- Fills the gap between a folded base flange and the upright of a bridge at each of its foot screws, so that tightening doesn't pull the flange inward.
- Gap, face to face: 4.72 mm.
- A shoulder screw of 5.95 mm diameter passes through. Reamed holes in the flange and the upright locate it; this piece must not.
- Screw axes: 12 and 32 mm above the deck. The flange's inside bend takes up the lowest 2.5 mm.
- Load: the clamping force of an M5 nut, taken as 3 kN.
- Dry indoor use, next to bare stainless steel.
- Four a year, all in one instrument.

A plain ring is enough. Its length is the gap, 4.72 mm. The bore is 6.6 mm, which leaves 0.3 mm all round the shoulder, so the reamed holes alone decide where the bridge stands.

The outside diameter is mine to choose. The lower screw allows a radius of 9.5 mm before the ring meets the bend, and two rings 20 mm apart would touch at 20 mm diameter. Standard 12.7 mm bar stays well inside both. Its end face measures 92 mm², so 3 kN presses on it with 32 MPa, far below the yield of stainless 304.

Four rings are turned, bored and parted off from one bar. The faces come out square to the bore, which a stack of washers would not assure.

The model, in CadQuery:

```python
"""Foot spacer."""

import cadquery as cq

INCH = 25.4
CLEAR = {3: 3.4, 4: 4.5, 5: 5.5, 6: 6.6, 8: 9, 10: 11}
BASE_T = 2.28
BASE_W = 408
BRIDGE_W = 394
FOOT_SPACER_D, FOOT_SPACER_L = INCH / 2, BASE_W / 2 - BASE_T - BRIDGE_W / 2
outside = FOOT_SPACER_D
bore = CLEAR[6]
length = FOOT_SPACER_L

result = cq.Workplane("XY").circle(outside / 2).circle(bore / 2).extrude(length)
```
